The core of our 630 VA control transformer is an E, open at the top until the finished coil is on its centre leg. Design the part that closes it and returns the flux. Dimensions run from the centre of the E's top face.

- **E legs:** the centre leg spans ±25 mm, the outer legs 50 to 75 mm each side. All are 66 mm deep. The two outermost top edges have 0.8 mm chamfers.
- **Flux:** 4.28 mWb peak at 50 Hz rises in the centre leg, and half returns down each side. Stay near 1.35 T and below 7 W of loss.
- **Bobbin:** walls 91 mm wide stand 33.7 mm in front and behind.
- **Earth tab:** on the front face, its M4 × 12 screw 62.5 mm left and 12.5 mm up. Tab and washer take 2.9 mm. A peg, 2.5 mm across and 1.1 mm long, sits 4.8 mm below the screw. Earth must continue into the E.

It runs continuously in dusty 40 °C air. We need 10,000 a year.

Each side must carry 2.14 mWb. A section 25 mm high and 66 mm deep, 96% steel, holds that to 0.00214/0.00158 = 1.35 T. Solid steel would carry heavy eddy currents, so I stack stamped sheets of 0.5 mm M400-50A. They weigh 1.8 kg and lose about 6 W at 3.2 W/kg.

The lower outer edges are chamfered 0.8 mm. With the E's chamfers they form grooves for two TIG seams, which also carry the earth. The seams short the sheets together, but the flux between the two outer faces sums to zero, so it drives no loop current through them.

One die cuts every sheet, so the 3.3 mm screw hole and 2.6 mm peg hole run right through. Only the front 12 mm is tapped M4. The screw reaches 12 − 2.9 = 9.1 mm, into the bare edges of about 18 sheets. The tab's seat is masked from resin and paint. The other end has an 8 mm hole.

CAD program (build123d, mm):

```python
"""I stack."""

from build123d import *

CORE_W = 150
STACK = 66
YOKE = CORE_W / 6
WINDOW_H = CORE_W / 2
E_H = YOKE + WINDOW_H
CORE_HOLE, CORE_HOLE_PITCH = 8, CORE_W - YOKE
WELD_GROOVE = 0.8  # drawn without its bead
FOOT_T = 2.28
DECK_RISE = 2.5
PLAY = 0.1
PEG_D = 2.5
PEG_Z = -4.8
EARTH_D = 4
EARTH_PITCH = 0.7
FIXING_L = 12  # its thread lies in the bare edges of 18 sheets, and it clamps metal only
CORE_Z = DECK_RISE + FOOT_T
I_Z = CORE_Z + E_H
EARTH = Vector(-CORE_HOLE_PITCH / 2, -STACK / 2, I_Z + YOKE / 2)


def stacked_i():
    with BuildPart() as stack:
        with BuildSketch(Plane.XZ) as sheet:
            Rectangle(CORE_W, YOKE, align=(Align.CENTER, Align.MIN))
            chamfer(sheet.vertices().group_by(Axis.Y)[0], WELD_GROOVE)
            with Locations((CORE_HOLE_PITCH / 2, YOKE / 2)):
                Circle(CORE_HOLE / 2, mode=Mode.SUBTRACT)
            with Locations((-CORE_HOLE_PITCH / 2, YOKE / 2)):  # for the earth tab's screw and peg
                Circle((EARTH_D - EARTH_PITCH) / 2, mode=Mode.SUBTRACT)
                with Locations((0, PEG_Z)):
                    Circle((PEG_D + PLAY) / 2, mode=Mode.SUBTRACT)
        extrude(amount=STACK / 2, both=True)
    return stack.part


sheets = stacked_i()
with BuildPart() as stack:
    add(sheets)
    with Locations(Plane.XZ.offset(STACK / 2)), Locations((EARTH.X, YOKE / 2)):
        Hole(EARTH_D / 2, FIXING_L)

result = stack.part
```
